Design the holder for two M12 bulkhead unions at the back of a press gripper. It stands upright on a 3 mm base plate, which has a slot 6.2 x 8.2 mm for locating it. Measured from the slot's centre, the unions lie 5 mm to the far side, at heights of 17 and 37 mm. Their hexagons are 14 mm across flats, and their washers 16 mm in diameter. The plate's bent-up lip begins to curve 11 mm to the far side of the slot's centre and rises 8 mm, with its inner face at 14 mm. People will grab the bracket: it must take 200 N at its top edge, square to its face, without lasting bend. It is welded in place. We need 24 a year.

The hand load sizes this piece. The face is 24 mm wide, centred on the unions, and at that width its foot would run into the lip. The outline therefore starts 14 mm wide and slopes outward to full width 14 mm up, clear of the lip.

At 49 mm of height, 200 N puts 9.8 N m on the foot. With 6 mm plate the stress is 9800 / (14 x 6² / 6) = 117 MPa, half the yield of S235. A 4 mm plate would reach 263 MPa and stay bent.

One laser cut gives the outline, the two 12.4 mm holes and a tab 8 mm wide for the slot. The tab is 2.5 mm deep and doesn't come through the plate. The top corners are rounded by 3 mm. No bend is needed.

The model, in OpenSCAD:

```openscad
/*
Hose bracket, drawn lying flat: x runs to the far side, y up from the base plate's top, z through the thickness.

x = 0 is the unions' centreline; the slot's centre lies at x = -5, z = 3.
*/

$fn = 96;
eps = 0.01;

TAB_H = 2.5;
BRACKET_WIDE = 24;
BRACKET_H = 49;
BRACKET_R = 3;
// cut back beside the plate's far lip
BRACKET_T = 6;
BRACKET_FOOT = 14;
BRACKET_KNEE = 14;
BRACKET_TAB = 8;
BRACKET_TAB_AT = (BRACKET_FOOT - BRACKET_WIDE) / 2;
UNION_HEIGHTS = [37, 17];
UNION_HOLE = 12.4;

// The knee's arc touches both the far side and the slope up from the foot.
KNEE_TURN = 90 - atan2(BRACKET_KNEE, BRACKET_WIDE - BRACKET_FOOT);
KNEE_ARC_Y = BRACKET_KNEE + BRACKET_R * tan(KNEE_TURN / 2);

module outline() {
    hull() {
        // square corners at the foot
        polygon([
            [-BRACKET_WIDE / 2, 0],
            [BRACKET_FOOT - BRACKET_WIDE / 2, 0],
            [-BRACKET_WIDE / 2, BRACKET_KNEE],
        ]);
        // rounded knee and top corners
        translate([BRACKET_WIDE / 2 - BRACKET_R, KNEE_ARC_Y])
            circle(BRACKET_R);
        for (side = [-1, 1])
            translate([side * (BRACKET_WIDE / 2 - BRACKET_R), BRACKET_H - BRACKET_R])
                circle(BRACKET_R);
    }
    // tab into the base plate's slot
    translate([BRACKET_TAB_AT - BRACKET_TAB / 2, -TAB_H])
        square([BRACKET_TAB, TAB_H + 1]);
}

module bracket() {
    difference() {
        linear_extrude(BRACKET_T)
            outline();
        for (h = UNION_HEIGHTS)
            translate([0, h, -eps])
                cylinder(d = UNION_HOLE, h = BRACKET_T + 2 * eps);
    }
}

bracket();
```
